This plate carries a latch-release module: a gearmotor, two lever supports and the stops of two levers. Datum: output axis, underside z = 0, y to the rear.

- Gearmotor below: face 12 × 10 mm (x by y), 4 mm boss 0.7 mm high, M1.6 threads at x = ±4.5. It should find its holes unaided.
- Supports below: collars 3.4 mm across, 0.9 mm high, at x = ±16.5, y = −0.7 and 9.3, each with a 2 mm screw from above.
- Levers: 3.8 mm thick at x = ±10.1, pivot y = 8, z = −14.2. Upright part from y = 2.9 to 7.3 at rest. Stop them there; leave 21.3° free to the rear; stop them by 26°.
- Host: M2.5 screws at (±15, 17.2), 3 mm pegs at (±5.8, 18.1).
- Worst load: 32 N rearward at one lever, 28.8 mm below.
- Room: 45 mm wide, y = −15 to 25.
- Indoors, dry; 100,000 a year.

Everything meets this plate in one plane, so it can stay flat: 39.5 × 26 × 1.2 mm, blanked in a progressive die and zinc plated.

One window, 26.4 mm wide from y = 2.9 to 14.2, does both stopping jobs. Its front edge is the rest stop, and its rear edge stops the levers at 24°.

The jam load gives 32 × 29.4 = 940 N mm, or 300 MPa if both 6.55 mm side strips (1.57 mm³ each) shared it evenly. Soft steel would stay bent, so I take S355. The nearer strip, narrowed by its hole, sees more and needs a test.

Four steps pressed down 0.5 mm straddle the gearbox with 0.15 mm a side at their roots and lead it to its screws. The 4.1 mm pilot hole centres the boss.

Each support has a round 3.5 mm hole at the rear, which places it, and a 3.9 mm slot in front, which only squares it. The host pegs likewise get one 3.2 mm hole and one slot.

The model, in FreeCAD:

```python
"""Frame."""

from math import cos, radians, sin, tan
import FreeCAD as App
import Part
from FreeCAD import Vector

FRAME_W, FRAME_D, FRAME_T, FRAME_R = 39.5, 26, 1.2, 2
FRAME_FRONT = -4.7
FRAME_ROLL = 0.3  # the upper edge, rounded by the die and by tumbling
NICK_R, NICK_DEPTH, SIDE_NICK_YS = 0.7, 0.15, (0.9, 4)  # mismatch notches in the outline
WINDOW_W, WINDOW_FRONT, WINDOW_REAR, WINDOW_R = 26.4, 2.9, 14.2, 0.6  # the levers rest on its front edge; its rear edge is their backstop
PILOT_HOLE = 4.1  # takes the gearbox's 4 mm boss
PILOT_RIM = 3.4  # radius of the metal kept round the pilot hole
MOTOR_HOLE = 1.8
STEP_X, STEP_W, STEP_DROP, STEP_SLOPE = 7.5, 2.7, 0.5, 30  # four pressed steps straddle the gearbox and guide it to its screws
FRONT_STEP_L, WINDOW_STEP_L = 2.2, 1.6
HOST_HOLE, HOST_X, HOST_Y = 2.8, 15, 17.2
DOWEL_HOLE, DOWEL_SLOT, DOWEL_X, DOWEL_Y = 3.2, 3.8, 5.8, 18.1
SCREW_X, SCREW_YS = 16.5, (-0.7, 9.3)
COLLAR_HOLE, COLLAR_SLOT = 3.5, 3.9  # the rear hole places a support, the front slot squares it
MOUNT_X = 4.5
UP = Vector(0, 0, 1)
SIDES = (-1, 1)


def polar(radius, angle):
    return radius * cos(radians(angle)), radius * sin(radians(angle))


FRONT_SCREWS, REAR_SCREWS = ([(side * SCREW_X, y) for side in SIDES] for y in SCREW_YS)
NICKS = [((-SCREW_X, FRAME_FRONT), 90), *[((side * FRAME_W / 2, y), 90 + side * 90) for side in SIDES for y in SIDE_NICK_YS]]  # places, and the way into the metal


def disc(x, y, radius):
    return Part.Face(Part.Wire(Part.makeCircle(radius, Vector(x, y, 0))))


def rounded_rectangle(width, front, rear, radius):
    x = width / 2 - radius
    corners = [(x, rear - radius), (-x, rear - radius), (-x, front + radius), (x, front + radius)]
    arcs = [Part.makeCircle(radius, Vector(cx, cy, 0), UP, 90 * i, 90 * i + 90) for i, (cx, cy) in enumerate(corners)]
    edges = []
    for arc, following in zip(arcs, arcs[1:] + arcs[:1]):
        edges += [arc, Part.makeLine(arc.Vertexes[-1].Point, following.Vertexes[0].Point)]
    return Part.Face(Part.Wire(edges))


def slot(x, y, length, width, angle=0):
    """A slot of the given overall length, centred on x, y."""
    h, r = (length - width) / 2, width / 2
    edges = [
        Part.LineSegment(Vector(-h, -r, 0), Vector(h, -r, 0)),
        Part.Arc(Vector(h, -r, 0), Vector(h + r, 0, 0), Vector(h, r, 0)),
        Part.LineSegment(Vector(h, r, 0), Vector(-h, r, 0)),
        Part.Arc(Vector(-h, r, 0), Vector(-h - r, 0, 0), Vector(-h, -r, 0)),
    ]
    face = Part.Face(Part.Wire([edge.toShape() for edge in edges]))
    face.Placement = App.Placement(Vector(x, y, 0), App.Rotation(UP, angle))
    return face


def make_steps():
    """What the punch presses down from z = 0; each step runs on past the edge that it lies on."""
    steps = []
    for edge, length in ((FRAME_FRONT, FRONT_STEP_L), (WINDOW_FRONT, WINDOW_STEP_L)):
        for side in SIDES:
            sections = []
            for drop in (STEP_DROP, 0):
                inset = drop * tan(radians(STEP_SLOPE))
                x, dx, dy = side * STEP_X, STEP_W / 2 - inset, length - inset
                sections.append(Part.makePolygon([
                    Vector(x - dx, edge - dy, -drop),
                    Vector(x + dx, edge - dy, -drop),
                    Vector(x + dx, edge + dy, -drop),
                    Vector(x - dx, edge + dy, -drop),
                    Vector(x - dx, edge - dy, -drop),
                ]))
            steps.append(Part.makeLoft(sections, True, True))
    return steps


window = rounded_rectangle(WINDOW_W, WINDOW_FRONT, WINDOW_REAR, WINDOW_R).cut(disc(0, 0, PILOT_RIM))
steps = make_steps()

outline = rounded_rectangle(FRAME_W, FRAME_FRONT, FRAME_FRONT + FRAME_D, FRAME_R)
holes = [window, disc(0, 0, PILOT_HOLE / 2)]
holes += [disc(side * MOUNT_X, 0, MOTOR_HOLE / 2) for side in SIDES]
holes += [slot(x, y, COLLAR_SLOT, COLLAR_HOLE, 90) for x, y in FRONT_SCREWS]
holes += [disc(x, y, COLLAR_HOLE / 2) for x, y in REAR_SCREWS]
holes += [disc(side * HOST_X, HOST_Y, HOST_HOLE / 2) for side in SIDES]
holes.append(disc(-DOWEL_X, DOWEL_Y, DOWEL_HOLE / 2))
holes.append(slot(DOWEL_X, DOWEL_Y, DOWEL_SLOT, DOWEL_HOLE))
blank = outline.cut(holes)

frame = outline.extrude(Vector(0, 0, FRAME_T))
frame = frame.makeFillet(FRAME_ROLL, [e for e in frame.Edges if e.BoundBox.ZMin > FRAME_T / 2])
frame = frame.fuse(steps)
frame = frame.cut([step.translated(Vector(0, 0, FRAME_T)) for step in steps])
frame = frame.common(blank.translated(Vector(0, 0, -2 * FRAME_T)).extrude(Vector(0, 0, 4 * FRAME_T)))
nicks = [Part.makeCylinder(NICK_R, FRAME_T, Vector(*place, 0) - Vector(*polar(NICK_R - NICK_DEPTH, inward), 0)) for place, inward in NICKS]
frame = frame.cut(nicks)

result = frame.removeSplitter()
Part.show(result)
```
